Keeps dust and showers off a drone's autopilot and out of two windows in the deck. Datum: centre of the craft on the deck, x forward.

- Autopilot: 54 × 36 mm, its top 33 mm up, on a soft-mounted tray 54 × 58 mm at the centre. It must not touch anything.
- Plugs and leads come up behind it through a window from x = −69 to −31, 48 mm wide.
- The second window runs from x = −115 to −79 and is 84 mm wide. Screw heads at (−102, ±58) should be covered too.
- Battery inlets with their seals start at y = ±40, between x = −20 and 0.
- A round dome begins at x = 48. One thin lead runs into it through a slot 13.6 mm wide and 14 mm high.
- The deck can be threaded M3.
- It comes off for service. 60 a year.

Only the autopilot needs height, so the hood has two levels. The front part is 70 mm wide and 38 mm high. With a 1.2 mm wall it leaves 3.8 mm above the autopilot. The tail is 128 mm wide but only 12 mm high, and covers the rear window and the screw heads.

A stepped shell with a snout is easily printed in PA12, and 60 a year justify no mould. The snout is 13 mm wide, reaches 3 mm into the dome's slot and roofs over the lead.

The snout is open below, and flange and front wall are cut away under the lead, 10.6 mm wide. If they ran on there, their sill, from 1.4 to 3.4 mm above the deck, would keep the hood from being lifted off or put on while the lead is plugged in. The foam isn't pressed in this gap, but snout and dome shelter it. Ahead of the flange the snout's sides come down to 0.5 mm above the deck. If they ended at the flange's top, 3.4 mm up, they would leave a hole 4 mm long on each side, between flange and dome, for dust and spray. The slit of 0.5 mm that remains keeps the hood's weight on its feet. For service the dome comes off first, since its slot closes over the snout.

Round the edge, except under the lead, a flange 3 mm wide presses on a foam strip. Six M3 screws hold it, each through a foot that stands on the deck and keeps a gap of 1.4 mm. The strip is therefore squeezed equally, however hard someone tightens. Beside the battery inlets the flange ends at y = ±38, 2 mm clear of their seals.

The part in CadQuery (millimetres):

```python
"""Hood."""

import cadquery as cq

SIDES = (-1, 1)
M3_CLEAR = 3.4
HOOD_BOXES = [((-74, 41), 70, 38), ((-124, -62), 128, 12)]  # ends, width and height of its high part and of its low tail
HOOD_WALL = 1.2
HOOD_RIM = (3, 2)
GASKET_GAP = 1.4
HOOD_SCREWS = [(x, s * y) for x, y in ((-108, 71.5), (-48, 42.5), (28, 42.5)) for s in SIDES]


def rods(points, d, z0, z1):
    return cq.Workplane("XY", origin=(0, 0, z0)).pushPoints(points).circle(d / 2).extrude(z1 - z0)


def slab(length, width, radius, z0, z1, x=0):
    return (
        cq.Workplane("XY", origin=(x, 0, z0))
        .rect(length, width)
        .extrude(z1 - z0)
        .edges("|Z")
        .fillet(radius)
    )


def hood_boxes(grow, z0, z1=None):
    boxes = cq.Workplane("XY")
    for ends, width, height in HOOD_BOXES:
        box = slab(ends[1] - ends[0] + 2 * grow, width + 2 * grow, 9 + grow, z0, z1 or height + grow, sum(ends) / 2)
        if not z1:
            box = box.faces(">Z").edges().fillet(6 + grow)
        boxes = boxes.add(box)
    return boxes.combine()


def make_hood():
    """Covers the autopilot and the deck's windows. Its feet limit the gasket's squeeze; its snout leads into the dome."""
    rim_top, nose = GASKET_GAP + HOOD_RIM[1], HOOD_BOXES[0][0][1]
    snout = (  # ahead of the flange its sides reach down almost to the deck
        cq.Workplane("XZ")
        .polyline([(nose - 4, rim_top), (nose + HOOD_RIM[0], rim_top), (nose + HOOD_RIM[0], 0.5), (nose + 10, 0.5),
                   (nose + 10, 13.5), (nose + 7, 13.5), (nose, 28), (nose - 4, 28)])
        .close()
        .extrude(6.5, both=True)
    )
    lead = (  # open below, so that the hood lifts off over the lead
        cq.Workplane("XZ")
        .polyline([(nose - 4, 0), (nose + 10, 0), (nose + 10, 12.2), (nose + 6, 12.2), (nose - 1, 26.7), (nose - 4, 26.7)])
        .close()
        .extrude(6.5 - HOOD_WALL, both=True)
    )
    return (
        hood_boxes(0, GASKET_GAP)
        .union(hood_boxes(HOOD_RIM[0], GASKET_GAP, rim_top))
        .union(snout)
        .union(rods(HOOD_SCREWS, 12, GASKET_GAP, rim_top))
        .union(rods(HOOD_SCREWS, 8, 0, GASKET_GAP))
        .cut(rods(HOOD_SCREWS, M3_CLEAR, 0, rim_top))
        .cut(hood_boxes(-HOOD_WALL, 0))
        .cut(lead)
    )


result = make_hood()
```
